- One layer of the 45 mm stack that carries the windings of a ten-pole servo motor.
- Needed: 1.8 million a year, 90 to a motor.
- Datum: the motor's axis, with the key at 90°.
- Housing: 75 mm bore, to grip the stack by 0.1 mm. Its key is 4 mm wide and reaches in to 36 mm radius.
- Rotor: 40.2 mm outside, with 0.4 mm of air round it.
- Winding: twelve coils, laid by a 1.3 mm needle that passes between the teeth. Film 0.25 mm thick lines the slots and their mouths.
- End insulators: twelve pegs of 1.85 mm at 33.7 mm radius, every 30° from 0°.
- Load: 7.2 Nm peak. The field alternates at 250 Hz at rated speed and 500 Hz at most.

An alternating field calls for thin, insulated iron, and 1.8 million pieces a year call for a progressive die. The sheet is 0.5 mm M400-50A, punched as one closed ring, so there are no separate teeth to join.

The bore is 41 mm, which leaves the 0.4 mm of air. The outside is 75.1 mm for the housing's grip.

Slot mouths are 2.4 mm wide. Two layers of film leave 1.9 mm, so the 1.3 mm needle passes with 0.3 mm on each side. The teeth are 5.8 mm wide. Each slot's floor is two flats, square to the teeth beside it and 33 mm from the axis; they meet at 34.1 mm radius, which leaves 3.4 mm of yoke there. Slot corners are rounded by 0.5 mm and the tooth tips by 0.25 mm.

The key's notch is 4.1 mm wide with its floor at 35.8 mm radius, 0.2 mm clear of the key. It lies behind a tooth, where the flux parts to both sides. Twelve 2 mm holes at the tooth roots take the insulators' pegs.

The part in build123d (millimetres):

```python
"""Stator sheet. One ring of twelve teeth, wound by a needle through the slots' mouths."""

import math
from build123d import *

STATOR_BORE = 75
STATOR_NOTCH_W = 4.1
STATOR_NOTCH_R = 35.8
TEETH = 12
SHEET_T = 0.5
STATOR_D, AIR_BORE = STATOR_BORE + 0.1, 41  # the housing is shrunk on, and grips up to 135 C
TOOTH_W, SHOE_R, YOKE_R, SLOT_OPENING, SLOT_FILLET, TIP_FILLET = 5.8, 22.1, 33, 2.4, 0.5, 0.25
PEG_R = 33.7
PEG_HOLE = 2


def polar(radius, angle):
    return radius * math.cos(math.radians(angle)), radius * math.sin(math.radians(angle))


def outline(points, plane=Plane.XY):
    """A face through (x, y) or (x, y, corner radius) points."""
    with BuildSketch(plane) as face:
        with BuildLine():
            Polyline(*[p[:2] for p in points], close=True)
        make_face()
        for p in points:
            if len(p) > 2:
                fillet(face.vertices().sort_by_distance(p[:2])[0], p[2])
    return face.sketch


def annulus(bore, outside, z=0):
    with BuildSketch(Plane.XY.offset(z)) as face:
        Circle(outside / 2)
        Circle(bore / 2, mode=Mode.SUBTRACT)
    return face.sketch


HALF_PITCH = 180 / TEETH


def to_slot(u, v):
    """From the axes of a tooth to those of the slot beside it."""
    cos, sin = polar(1, HALF_PITCH)
    return u * cos + v * sin, v * cos - u * sin


def slot_points(inset=0, start=AIR_BORE / 2 - 1):
    """A winding slot about the x axis from its mouth, or a face that far inside it."""
    cos, sin = polar(1, HALF_PITCH)
    half, flank, radius = SLOT_OPENING / 2 - inset, TOOTH_W / 2 + inset, SLOT_FILLET - inset
    side = [(start, -half), ((SHOE_R + inset - half * sin) / cos, -half, TIP_FILLET + inset), (*to_slot(SHOE_R + inset, flank), radius), (*to_slot(YOKE_R - inset, flank), radius)]
    return [*side, ((YOKE_R - inset) / cos, 0, radius), *[(p[0], -p[1], *p[2:]) for p in side[::-1]]]


STATOR_NOTCH = [(-STATOR_NOTCH_W / 2, STATOR_D / 2 + 0.5), (-STATOR_NOTCH_W / 2, STATOR_NOTCH_R, 0.25), (STATOR_NOTCH_W / 2, STATOR_NOTCH_R, 0.25), (STATOR_NOTCH_W / 2, STATOR_D / 2 + 0.5)]


def toothed_ring(z=0):
    with BuildSketch(Plane.XY.offset(z)) as face:
        add(annulus(AIR_BORE, STATOR_D))
        with PolarLocations(0, TEETH, HALF_PITCH):
            add(outline(slot_points()), mode=Mode.SUBTRACT)
    return face.sketch


with BuildPart() as sheet:
    with BuildSketch():
        add(toothed_ring())
        add(outline(STATOR_NOTCH), mode=Mode.SUBTRACT)
        with PolarLocations(PEG_R, TEETH):
            Circle(PEG_HOLE / 2, mode=Mode.SUBTRACT)
    extrude(amount=SHEET_T)

result = sheet.part
```
